A gearmotor drives a rover's lead screw through this part, which carries torque only: 0.45 Nm in service and about 0.8 Nm at peak, in both directions. Both shafts are 6 mm in diameter with a flat 2.5 mm from the centre, and lie on one axis. Measured from the screw's shoulder, its flatted end reaches 8.5 mm, the motor's shaft begins at 9.3 mm, its flat ends at 25.2 mm, where the shaft becomes fully round, and the motor's pilot face lies at 27.3 mm; a fixed sleeve of 19 mm bore surrounds it up to 24.5 mm and a 16 mm hole in the motor's plate from there on, nobody can reach in with a tool once it is closed, and four are made a year.

With no access for a key, set screws could not be tightened or checked. So the coupling is a plain sleeve with one D-shaped hole right through, which slips over both shafts and is trapped between shoulder and motor.

The hole is 0.08 mm larger than the shafts, enough to slide on. At 24 mm long the coupling can float 1.2 mm before its D meets the round part of the motor's shaft, and in the worst position it still holds 7.3 mm of the screw's end. There 0.8 Nm acts at about 1.1 mm on half the flat: 730 N on 1.66 × 7.3 mm, or 60 MPa on average. Stainless 303 bears that.

The outside is 14 mm, which leaves a 4 mm wall, 2.5 mm to the fixed sleeve and 1 mm to the plate's hole. I turn it from bar, chamfer the ends and broach the D.

CAD program (build123d, mm):

```python
"""Coupling."""

from build123d import *

LEAD_IN = 0.4
MOTOR_SHAFT = 6
MOTOR_FLAT = 2.5
COUPLING_D = 14
COUPLING_L = 24
BASE = (Align.CENTER, Align.CENTER, Align.MIN)


def d_section(play=0.0):
    """The section of both 6 mm shafts with their flat, enlarged by the play."""
    with BuildSketch() as shape:
        Circle((MOTOR_SHAFT + play) / 2)
        with Locations((MOTOR_FLAT + play / 2, 0)):
            Rectangle(MOTOR_SHAFT, MOTOR_SHAFT, align=(Align.MIN, Align.CENTER), mode=Mode.SUBTRACT)
    return shape.sketch


D_PLAY = 0.08

with BuildPart() as coupling:
    Cylinder(COUPLING_D / 2, COUPLING_L, align=BASE)
    chamfer(coupling.edges().filter_by(GeomType.CIRCLE), LEAD_IN)
    extrude(d_section(D_PLAY), COUPLING_L, mode=Mode.SUBTRACT)

result = coupling.part
```
